Frame that holds a touchscreen on a drinks machine and keeps spilt drink out. Datum: middle of the front face, x across, y up the slope, z out of the face; mm.

- Screen: glass 165 x 100, 6 thick, on a board 165 x 107 with four 3.2 holes, 157 x 115 apart, level with the back of the glass. The holes lie in ears 7.5 wide, which stand out above and below the board. The outer 2 mm of glass may be covered.
- Seal: a sponge frame on the glass's edge, 2 wide and 2 thick, to be squeezed by about a third all round.
- At the left edge two plugs stick out, at y = 30 and 12; the thicker one begins 8.2 behind the face.
- Housing behind: 240 x 143, upper corners cut by 15, M3 threads at (±106, ±59.5). The frame leans back 45 degrees and its foot stands on a level surface 1 mm below the face's lower edge. The housing is hollow, but the threads' blocks fill its corners from x = ±100 and y = ±53.5 outward. Measured level from the face's lower edge, the surface ends 10 behind it, with a ridge 2 high on its last 3 mm against drink; from there to 62 the housing is open downward between the blocks, then a floor 3 thick runs to its upright rear wall at 108.
- Fingers press on the glass. Vans reach 60 °C.
- Quantity: 50 a year.

The seal is the problem: the screen is held at four ears, and between them a thin lip would bow away from the sponge. The lip is 2.3 wide, 2 of it over the glass, and 1.6 thick, and the screen's bosses set the gap behind it to 1.3 mm, which squeezes the 2 mm sponge by 35% at the ears. Ribs on the back stiffen the spans: 6 wide and 11 high along the long sides, and at the short sides 16 wide but only 3.6 high, which ends 7.6 behind the face, under the plugs.

I print it in PETG face down and solid, so the face is smooth and the ribs grow upwards. The plate is 4 mm thick, and the lip is bevelled by 1.2. M2.5 inserts in the bosses leave play in the screen's 3.2 holes for shrinkage. The corner screws sit in countersunk slots for the same reason. The foot is cut at 45 degrees to stand flat. The lower rib reaches 2.5 below the level surface, into the opening behind it.

The part in build123d (millimetres):

```python
"""Bezel. z = 0 is its face."""

import math
from build123d import *

WIDTH = 240
HALF = WIDTH / 2
PLAY = 0.3  # round the glass
SEAM = 0.5  # chamfer round the face's outer edge
FOOT_H = 5
PLINTH_H, BODY_H, HEAD_H = 36, 201, 96
DECK = FOOT_H + PLINTH_H
ROOF = DECK + BODY_H
TOP = ROOF + HEAD_H
CLEAR_D = 3.4
COUNTERSINK_D = 6.8
SCREW_TRAVEL = 0.6
SMALL_INSERT_D = 3.5  # M2.5, for the screen, whose 3.2 holes then have room for the bezel's shrinkage
BEZEL_H, BEZEL_T, BEZEL_CORNER, BEZEL_LEAN, BEZEL_LIFT = 143, 4, 15, 45, 1
BEZEL_SCREW_X, BEZEL_SCREW_Y = 106, 59.5
SCREEN_W, SCREEN_H, SCREEN_T = 165, 100, 6
LIP_W, LIP_T, LIP_BEVEL = 2, 1.6, 1.2  # the bezel laps over the edge of the glass
GASKET_T = 2
GASKET_SQUEEZE = 0.7
LONG_RIB_Y, LONG_RIB_W, LONG_RIB_H, LONG_RIB_HALF = 58.5, 6, 11, 73
SIDE_RIB_W, SIDE_RIB_H = 16, 3.6
SCREEN_SUNK = LIP_T + GASKET_T - GASKET_SQUEEZE
SCREEN_HOLES = (157, 115)  # the ears of a 7-inch HDMI touchscreen
UP = (Align.CENTER, Align.CENTER, Align.MIN)
DOWN = (Align.CENTER, Align.CENTER, Align.MAX)


def corners(w, h, z=0):
    return [Pos(i * w / 2, j * h / 2, z) for i in (-1, 1) for j in (-1, 1)]


def raised(places, by):
    return [p * Pos(0, 0, by) for p in places]


PLINTH_AT, BODY_AT, HEAD_AT, POD_AT = (Pos(0, 0, z) for z in (FOOT_H, DECK, ROOF, TOP))
BEZEL_AT = Location((0, 0, TOP + BEZEL_LIFT), (90 - BEZEL_LEAN, 0, 0)) * Pos(0, BEZEL_H / 2, 0)
BEZEL_HOLES = corners(2 * BEZEL_SCREW_X, 2 * BEZEL_SCREW_Y, -BEZEL_T)
SCREEN_EARS = [p * Rot(180, 0, 0) for p in corners(*SCREEN_HOLES, -SCREEN_SUNK - SCREEN_T)]


def block(x0, x1, y0, y1, z0, z1, mode=Mode.ADD):
    with Locations(((x0 + x1) / 2, (y0 + y1) / 2, min(z0, z1))):
        Box(abs(x1 - x0), abs(y1 - y0), abs(z1 - z0), align=UP, mode=mode)


def block_pair(x0, x1, y0, y1, z0, z1, mode=Mode.ADD):
    for s in (-1, 1):
        block(s * x0, s * x1, y0, y1, z0, z1, mode)


def bore(places, d, depth):
    with Locations(*places):
        Cylinder(d / 2, depth, align=DOWN, mode=Mode.SUBTRACT)


def slots(places, d, depth, travel=SCREW_TRAVEL, taper=0):
    """Each points to the middle of the pattern, so two prints that have shrunk unequally still go together."""
    middle = sum((p.position for p in places), Vector()) / len(places)
    for place in places:
        with BuildSketch(Plane(place.position, x_dir=middle - place.position, z_dir=place.z_axis.direction)) as slot:
            SlotCenterToCenter(travel, d)
        extrude(slot.sketch, depth, taper=taper, mode=Mode.SUBTRACT)


def screw_slots(places, thickness):
    slots(places, CLEAR_D, thickness)


def countersunk_slots(places, thickness):
    screw_slots(places, thickness)
    slots(raised(places, thickness), COUNTERSINK_D, (CLEAR_D - COUNTERSINK_D) / 2, taper=45)


def symmetric(half, plane=Plane.XY, radius=0):
    """An outline from its right half, listed from end to end."""
    with BuildSketch(plane) as outline:
        Polygon(*half, *[(-x, y) for x, y in reversed(half)], align=None)
        if radius:
            fillet(outline.vertices(), radius)
    return outline.sketch


def bezel_outline(inset, drop, z):
    half, top, corner = HALF - inset, BEZEL_H / 2 - inset, BEZEL_CORNER - inset * (1 - math.tan(math.radians(22.5)))
    return symmetric([(half, -BEZEL_H / 2 - drop), (half, top - corner), (half - corner, top)], Plane.XY.offset(z))


pocket, low, high = SCREEN_W / 2 + PLAY, -BEZEL_T - SIDE_RIB_H, -BEZEL_T - LONG_RIB_H
long_rib = [(pocket + SIDE_RIB_W, -BEZEL_T), (pocket + SIDE_RIB_W, low), (LONG_RIB_HALF, low), (LONG_RIB_HALF + high - low, high)]
with BuildPart() as bezel:
    extrude(bezel_outline(0, 0, -BEZEL_T), BEZEL_T)
    Box(SCREEN_W - 2 * LIP_W, SCREEN_H - 2 * LIP_W, BEZEL_T, align=DOWN, mode=Mode.SUBTRACT)
    with Locations((0, 0, -LIP_T)):  # for glass and gasket
        Box(SCREEN_W + 2 * PLAY, SCREEN_H + 2 * PLAY, BEZEL_T, align=DOWN, mode=Mode.SUBTRACT)
    face = bezel.faces().sort_by(Axis.Z)[-1]
    chamfer(face.inner_wires()[0].edges(), LIP_BEVEL)
    chamfer(bezel.faces().sort_by(Axis.Z)[-1].outer_wire().edges(), SEAM)
    split(bisect_by=Plane(BEZEL_AT.inverse() * POD_AT), keep=Keep.TOP)  # its foot stands flat on the level surface
    for s in (-1, 1):  # ribs
        extrude(symmetric(long_rib, Plane.XZ.offset(s * LONG_RIB_Y)), LONG_RIB_W / 2, both=True)
    block_pair(pocket, pocket + SIDE_RIB_W, -LONG_RIB_Y, LONG_RIB_Y, low, -BEZEL_T)
    with Locations(*SCREEN_EARS):
        Cylinder(4.25, SCREEN_SUNK + SCREEN_T - BEZEL_T, align=DOWN)
    bore(SCREEN_EARS, SMALL_INSERT_D, 5.5)
    countersunk_slots(BEZEL_HOLES, BEZEL_T)

result = bezel.part
```
